In a walking robot's shank, a drive's crank moves the heel through a link. This part joins the link's two bought ball ends.

- Ball centres 218.07 mm apart, adjustable at assembly by a few millimetres.
- Each ball end has a female M8 thread 16 mm deep, whose mouth is 36 mm from the ball's centre. Each is secured by an M8 nut 4 mm thick.
- Force along the link: 1.5 kN from the ankle's peak pitch torque and 0.6 kN from roll, so 2.1 kN, pushing and pulling at every step.
- The link swings with the leg, so low mass counts.
- Dry indoor use. 600 a year.

The push decides the diameter. Between ball centres 218 mm apart, an 8 mm aluminium rod would buckle at about 3.0 kN, only 1.4 times the load. In steel it is π² × 210,000 × 201 / 218² = 8.8 kN, 4.2 times the load, so the rod is plain 8 mm bar.

I make it from quenched and tempered 42CrMo4 steel, blackened against rust. It weighs about 65 g, some 20 g more than a 12 mm aluminium rod with M8 studs.

Each end has 20 mm of M8 thread: 12 mm goes into the ball end, 4 mm takes the nut, and 4 mm is left for setting. Turning the ball ends on the threads sets the length. That leaves 218.07 − 2 × (36 + 20 − 12) = 130.07 mm between the threads, and makes the bar 170.07 mm long.

The lighter aluminium rod would crack in time. The force reverses at every step, and the roots of the thread raise the stress about threefold, to 3 × 2,100 / 36.6 = 172 MPa each way, where 7075-T6 endures about ±160 MPa. A thicker body doesn't help the thread, and would need a groove of 6.2 mm before each shoulder, whose sharp corners would bring 3 × 2,100 / 30.2, about 210 MPa. The steel endures about ±400 MPa, and the plain bar has no shoulder and needs no groove.

The model, in CadQuery:

```python
"""Upper ankle rod, of quenched and tempered 42CrMo4. M8 at both ends: the rod ends set its length, and nuts lock them."""

import math
import cadquery as cq

SHANK = 330
ANKLE_MOTORS = {"upper": (30, -114, -1), "lower": (30, -202, 1)}
ROD_END = 36
ROD_STUD = 20
ROD_SCREWED_IN = 12


def turned(*points):
    """Revolves a profile of (diameter, z) about Z."""
    return cq.Workplane("XZ").polyline([(d / 2, z) for d, z in points]).close().revolve(360, (0, 0), (0, 1))


def rod_span(which):
    x, z, _ = ANKLE_MOTORS[which]
    return math.hypot(x, z + SHANK)


which = "upper"

length = round(rod_span(which) - 2 * (ROD_END + ROD_STUD - ROD_SCREWED_IN), 2)  # between the threads, which are ROD_STUD long and drawn plain
end = [(0, -ROD_STUD), (6.4, -ROD_STUD), (8, 0.8 - ROD_STUD)]
rod = turned(*end, *[(d, length - z) for d, z in end[::-1]])

result = rod
```
